A mains unit must carry its ratings, warnings and connection data where an installer can read them before it goes into the rack. The information goes on a flat, powder-coated steel lid, 431.8 mm wide and 228.2 mm deep, whose screws lie within 20 mm of its edges. A separate serial label of 34 × 18 mm and 0.1 mm must fit on top of it. The lid's surface is 43.7 mm above the unit's underside and the next unit in the rack begins at 44.45 mm, so everything on the lid shares 0.75 mm. It must stay legible and attached at 50 °C for the unit's life; 4,000 are needed a year.

Height decides the kind of marking. A self-adhesive polyester film of 0.1 mm, with the serial label's 0.1 mm on top, uses 0.2 of the 0.75 mm and leaves about 0.55 mm to the unit above. A riveted plate would take most of that.

The film is 242 × 52 mm. That gives room for ratings and warnings beside the 34 × 18 mm serial label, and it stays well inside the lid's screws. Polyester keeps its size and its grip at 50 °C.

It is cut on a steel-rule die. The corners have a radius of 3 mm, because a sharp corner is the first place where a label lifts when a hand or another unit slides over it.

The model, in build123d:

```python
"""Rating label."""

from build123d import *

LABEL = (242, 52, 0.1)
LABEL_R = 3
PCB_SCREW = 3.2
size = LABEL[:2]
thickness = LABEL[2]
radius = LABEL_R
centre = (0, 0)
holes = ()
hole = PCB_SCREW
parts = ()

with BuildPart() as piece:
    with BuildSketch():
        with Locations(centre):
            RectangleRounded(*size, radius)
        if holes:
            with Locations(holes):
                Circle(hole / 2, mode=Mode.SUBTRACT)
        for pins, places in parts:
            for x, y, drill in pins:
                with Locations([(u + x, v + y) for u, v in places]):
                    Circle(drill / 2, mode=Mode.SUBTRACT)
    extrude(amount=thickness)

result = piece.part
```
